A servo tilts a drone's camera by 90° through a crank, and this part connects the crank to the camera's cradle. The two axes are parallel and 26.2 mm apart. Both levers have a 5.3 mm radius and must turn by equal angles, each standing at 45° to the line of the axes at one end of travel and at 135° at the other. Each lever has a hole of about 2.1 mm. Measured across the drone from its centre plane, the holes open at 13.2 mm, in a crank 1.6 mm thick and a disc 3.9 mm thick. On the inner side, the camera's flank stands at 10.8 mm and the servo's face at 11.2 mm. The stalled servo gives 20 N mm. It runs dry, at 0 to 40 °C, and 100,000 are needed yearly.

Equal angles from equal levers need a parallelogram, so the pins stand exactly 26.2 mm apart, the same as the axes. At the ends of travel the lever is 5.3 × sin 45° = 3.7 mm, and a stalled servo pushes with 20 / 3.7 = 5.4 N.

A bar 2.2 mm wide and 1.4 mm thick buckles only at about 19 N, so it is stiff enough. The push meets the pins up to 2 mm outside the bar's middle, so it also bends the bar, with 5.4 × 2 = 11 N mm. That makes 15 MPa, or about 22 MPa with the bow that it adds, and acetal yields only at about 60 MPa. Its ends are round, with a 1.6 mm radius.

Both 2 mm pins are moulded on one side and run straight in the levers' holes. Acetal needs no grease there. They are 2.4 mm long with chamfered tips, pass right through the crank and reach about 2.1 mm into the disc.

No clips are needed. The bar lies between 11.5 and 12.9 mm, so it can shift inward by only 0.7 mm at the camera and 0.3 mm at the servo before it touches them. A flat back lets the mould open without slides.

CAD program (OpenSCAD, mm):

```openscad
// Tilt link. From the cradle's pin along x; z = 0 is the flat back, 11.5 mm from the drone's centre plane, and the pins point outward

$fn = 96;

FINE_DRAFT = 0.6;  // ribs, pins, bores and long slides
TILT_Y = -75.5;
TILT_Z = 23.3;
SERVO_Y = -49.5;
SERVO_Z = 26.6;
LINK_PIN_D = 2;
LINK_THICK = 1.4;
LINK_LENGTH = norm([SERVO_Y - TILT_Y, SERVO_Z - TILT_Z]);
eps = 0.01;

function lean(height, draft = FINE_DRAFT) = abs(height) * tan(draft);

// A pin of diameter d at start that narrows by draft toward its end, and is chamfered there by edge.
// Its root reaches eps below start.
module peg(d, start, end, draft = FINE_DRAFT, edge = 0) {
    tip = d / 2 - lean(end - start, draft);
    rotate_extrude()
        polygon([
            [0, start - eps],
            [d / 2, start - eps],
            [d / 2, start],
            [tip, end - edge],
            [tip - edge, end],
            [0, end]
        ]);
}

union() {
    linear_extrude(LINK_THICK) {
        translate([0, -1.1]) square([LINK_LENGTH, 2.2]);
        for (x = [0, LINK_LENGTH])
            translate([x, 0]) circle(1.6);
    }
    for (x = [0, LINK_LENGTH])
        translate([x, 0, 0])
            peg(LINK_PIN_D, LINK_THICK, LINK_THICK + 2.4, edge = 0.3);
}
```
